We need the cover that leads from a robot's broad base up to its slim, leaning torso. Volume: 200 a year.

Positions are from the floor (z) and the base's middle, y backward.

- Below it, a band ends at z = 209, 512 wide and 496 deep. A scanner looks out between the two over 270 degrees, and four cliff sensors look out and down there, so nothing may hang below z = 225.
- Inside, a deck plate of 476 x 460 with 150 mm corners lies at z = 230 to 236.
- The torso's foot is 392 wide in front, 384 behind and 145 deep, with sharp corners in front and 9 mm ones behind. It leans back 8 degrees, and its front face passes through y = -102, z = 831.
- Circuit boards stand on the deck, within |x| 141 and y -25 to 115. Technicians reach them from behind, under a flush lid of 318.6 x 166.6 mm with 19.3 mm corners. The lid is centred at y = 101, z = 412, and tilts 38 degrees backward.

It is lowered over a frame 343 wide. Six blocks are bonded inside it: two brackets that are screwed to the frame's foot, a rest in front and one behind that stand on the deck, and two ledges, 212 long, under the upper and lower edges of the lid's opening, which take the lid's screws. Visitors will lean a hand on it.

The shape is a large, smooth hollow body, open below and curved both ways. Vacuum forming in ABS suits it at 200 a year, with one plug and no mould. The draw is about 250 mm deep, so it starts from 5 mm sheet to end near 3 mm.

The skin continues the band's outline at z = 225 and leans in by about 3 degrees at the sides there, and more in front and behind, which is its draft. Only the two front corners swell, by about 0.6 mm between z = 260 and 291, and the thin skin springs off the plug over that. Higher up it sweeps in toward the torso, and its long slope at the rear takes the lid.

Three cuts are routed after forming. The lower rim at z = 225 leaves the scanner's view free. The torso's opening is cut along the 8 degree lean, 1.8 mm larger than the foot along each side, and passes the frame easily. At the foot's sharp front corners, though, 5.3 mm corners like the opening's rear ones would leave only 0.28 mm, too little for a formed skin. So these two are 3 mm, which a 6 mm cutter gives and which leaves 1.3 mm. The lid's opening is 320 x 168, which leaves 0.7 mm at each edge. The lid follows the same surface, so it lies flush.

The weak spot under a hand is the strip between these two openings, about 35 mm wide and 320 long. Taken as a flat beam with fixed ends, the bare strip would see 76 MPa under 100 N in the middle, and ABS yields near 40. The upper ledge stiffens its middle 212 mm, which brings the bare ends down to about 26 MPa. But a hand over one end of the ledge puts 89 N on the 54 mm of bare strip beside it, which then sees about 47 MPa and yields. Before the cover is made, the upper ledge must be lengthened to 340 mm, past both ends of the strip, and be at least 6 mm thick under it. This is asked of the ledge's designer. Skin and ledge, 9 mm together over 20 mm of the width, then see at most 18 MPa wherever the hand lies.

Paint hides the routed edges.

The model below shows only the skin, without the ledges, so the longer ledge isn't in it.

The model, in CadQuery:

```python
"""Fairing."""

import math
import cadquery as cq

WALL = 3  # formed ABS covers
FAIRING_Z = 225
FAIRING = [(205, 257, -249, 249, 0, 3.1, 3.1), (260, 254, -243, 238, -8, 3.1, 3), (305, 249, -223, 212, -24, 3.7, 2.9),
           (338, 243, -189, 184, -40, 4.6, 2.8), (362, 237, -154, 160, -44, 5, 2.8), (403, 226, -112, 112, -40, 4.5, 2.8),
           (441, 211, -78, 58, -34, 3.8, 3), (463, 191, -59, 12, -32, 3.8, 3.4), (471, 166, -48, -16, -32, 3.8, 3.8)]
LID_FRAME = cq.Location((0, 101, 412), (1, 0, 0), -38)  # the lid in the fairing's rear slope, over the boards and fuses
LID = (320, 168, 20)
LEAN = 8
TORSO = cq.Location((0, -102, 831), (1, 0, 0), -LEAN)
TORSO_HALF = 196
TORSO_DRAFT = 1.5
BACK_Y = 145
FAR = 700


def tan(degrees):
    return math.tan(math.radians(degrees))


def even(rows, between=3):
    """More rows, on smooth curves through the given ones."""
    steps = [math.hypot(b[0] - a[0], max(abs(v - u) for u, v in zip(a[1:4], b[1:4]))) for a, b in zip(rows, rows[1:])]
    rates = [[(v - u) / h for u, v in zip(a, b)] for a, b, h in zip(rows, rows[1:], steps)]
    slopes = [rates[0], *([(p * j + q * h) / (h + j) for p, q in zip(a, b)] for a, b, h, j in zip(rates, rates[1:], steps, steps[1:])), rates[-1]]
    out = []
    for k, h in enumerate(steps):
        for t in (i / between for i in range(between)):
            out.append([(1 + 2 * t) * (1 - t) ** 2 * a + t * (1 - t) ** 2 * h * p + t * t * (3 - 2 * t) * b + t * t * (t - 1) * h * q
                        for a, b, p, q in zip(rows[k], rows[k + 1], slopes[k], slopes[k + 1])])
    return [*out, rows[-1]]


def on_row(row, degrees):
    """The point of a row's outline at that bearing from +x."""
    z, half, front, back, mid, full_front, full_back = row
    c, s = math.cos(math.radians(degrees)), math.sin(math.radians(degrees))
    depth, full = (back - mid, full_back) if s > 0 else (mid - front, full_front)
    r = (abs(c) ** full + abs(s) ** full) ** (-1 / full)
    return cq.Vector(half * r * c, mid + depth * r * s, z)


def body(rows, inset=0, seam=90, count=32):
    """The smooth solid through rows, or the one that lies inset under its surface."""
    net = [[on_row(row, seam + 360 * j / count) for j in range(count)] for row in even(rows)]
    rings = []
    for i, ring in enumerate(net):
        under, over = net[max(i - 1, 0)], net[min(i + 1, len(net) - 1)]
        points = [p - (ring[(j + 1) % count] - ring[j - 1]).cross(over[j] - under[j]).normalized() * inset for j, p in enumerate(ring)]
        if i in (0, len(net) - 1):
            level = sum(p.z for p in points) / count
            points = [cq.Vector(p.x, p.y, level) for p in points]
        edge = cq.Edge.makeSpline(points, periodic=True, parameters=list(range(count + 1)))
        rings.append(cq.Wire.assembleEdges([edge]))
    return cq.Solid.makeLoft(rings)


def torso_plan(y0, y1):
    """Corners of the torso's drafted width between two depths."""
    a, b = (TORSO_HALF - y * tan(TORSO_DRAFT) for y in (y0, y1))
    return [(-a, y0), (a, y0), (b, y1), (-b, y1)]


def torso_socket(gap=1.8):
    """The fairing's opening, in the torso's frame."""
    return (
        cq.Workplane("XY", origin=(0, 0, -560))
        .polyline(torso_plan(0, BACK_Y)).close()
        .offset2D(gap, "intersection")
        .extrude(560)
        .edges("|Z and <Y").fillet(1.2 + gap)  # tighter in front, where the foot's corners are sharp
        .edges("|Z and >Y").fillet(3.5 + gap)
    )


lid = (
    cq.Workplane("XY", origin=(0, 0, -45))
    .rect(LID[0], LID[1])
    .extrude(65)
    .edges("|Z").fillet(LID[2])
)

result = (
    cq.Workplane(obj=body(FAIRING))
    .cut(cq.Workplane("XY").rect(2 * FAR, 2 * FAR).extrude(FAIRING_Z))
    .cut(cq.Workplane(obj=body(FAIRING, WALL)))
    .cut(cq.Workplane(obj=torso_socket().val().moved(TORSO)))
    .cut(cq.Workplane(obj=lid.val().moved(LID_FRAME)))
)
```
